This closure for a small rocket chamber lets liquid peroxide in and keeps a catalyst pack squeezed. Take the chamber's mouth as datum. The M24 × 1.5 internal thread runs from 2.5 to 14.5 mm below it, and a copper ring 24.2 × 29 × 2 mm lies on it. A drilled spreading plate, 20.8 mm across, must be pressed down until its top is 17 mm below the mouth; its holes lie within a 15.6 mm circle. From above, a fitting screws in with a G1/8 stud that enters the cap by 10 mm, and seals on a flat ring 14 mm across. Chamber pressure is 20 bar and the chamber is brass. The cap is opened with a spanner whenever the catalyst is changed. Four are needed a year.

I match the chamber's brass, so both threads grow together when hot, and turn the cap from 30 mm hexagon bar, which brings the spanner flats with it. The hexagon also covers the 29 mm copper ring.

The reach below the hexagon is 19 mm: 17 mm to the plate plus 2 mm of ring. The thread ends 16 mm down, and the last 3 mm is a plain 20.8 mm nose that presses on the plate's rim. Pressure lifts the cap with about 2.0 × 460 = 920 N, which is little for some 10 mm of M24 thread.

A recess 18 mm across and 1.5 mm deep in the nose lets the liquid spread over all the plate's holes. A 4 mm bore feeds it.

The G1/8 port is tapped 11.5 mm deep and drilled to 14, so the stud, which enters by 10 mm, can't bottom before its ring is tight. Spigot and thread are cut first, then the port from the other end.

The part in CadQuery (millimetres):

```python
"""Cap. z = 0 is the hexagon's underside, which lies on the copper ring, 2 mm above the chamber's mouth; z runs up, out of the chamber.

CHAMBER_L, SHELF_Z, PACK_Z, SPREADER_Z and CAP_Z are heights above the nozzle's exit.
"""

import math

import cadquery as cq

LEAD_IN = 0.3
PIPE = 9.73
PIPE_DRILL = 8.8
FITTING_BORE = 4
CHAMBER_L = 96
SHELF_Z = 34
DISC_D = 20.8
RETAINER_T = 3
SPREADER_T = 2
PACK_H = 40
CAP_AF, CAP_H = 30, 9
CAP_THREAD = 24
CAP_THREAD_L = 16
CAP_RECESS_D = 18
CAP_RECESS_H = 1.5
CAP_TAPPED = 11.5
CAP_DRILLED = 14
HOT_SEAL_T = 2
PACK_Z = SHELF_Z + RETAINER_T
SPREADER_Z = PACK_Z + PACK_H
CAP_Z = CHAMBER_L + HOT_SEAL_T
CAP_REACH = CAP_Z - SPREADER_Z - SPREADER_T


def half_section(*points):
    """The half section of a round piece, from (diameter, z) pairs."""
    return cq.Workplane("XZ").polyline([(d / 2, z) for d, z in points]).close()


CAP_SPIGOT = [(DISC_D - 2 * LEAD_IN, -CAP_REACH), (DISC_D, LEAD_IN - CAP_REACH), (DISC_D, -CAP_THREAD_L), (CAP_THREAD - 2, -CAP_THREAD_L), (CAP_THREAD, 1 - CAP_THREAD_L), (CAP_THREAD, 0)]
CAP_CROWN = [(CAP_AF + 5, CAP_H - 2), (CAP_AF - 2, CAP_H)]

crown = half_section((0, 0), (CAP_CROWN[0][0], 0), *CAP_CROWN, (0, CAP_H)).revolve(360, (0, 0, 0), (0, 1, 0))
spigot = half_section((0, -CAP_REACH), *CAP_SPIGOT, (0, 0)).revolve(360, (0, 0, 0), (0, 1, 0))  # its nose squeezes the pack

result = (
    cq.Workplane("XY")
    .polygon(6, CAP_AF / math.cos(math.pi / 6))
    .extrude(CAP_H)
    .intersect(crown)
    .union(spigot)
    .faces("<Z")
    .workplane(origin=(0, 0, 0))
    .cboreHole(FITTING_BORE, CAP_RECESS_D, CAP_RECESS_H)
    .faces(">Z")
    .workplane(origin=(0, 0, 0))
    .hole(PIPE_DRILL, CAP_DRILLED)
    .faces(">Z")
    .workplane(origin=(0, 0, 0))
    .hole(PIPE, CAP_TAPPED)
)
```
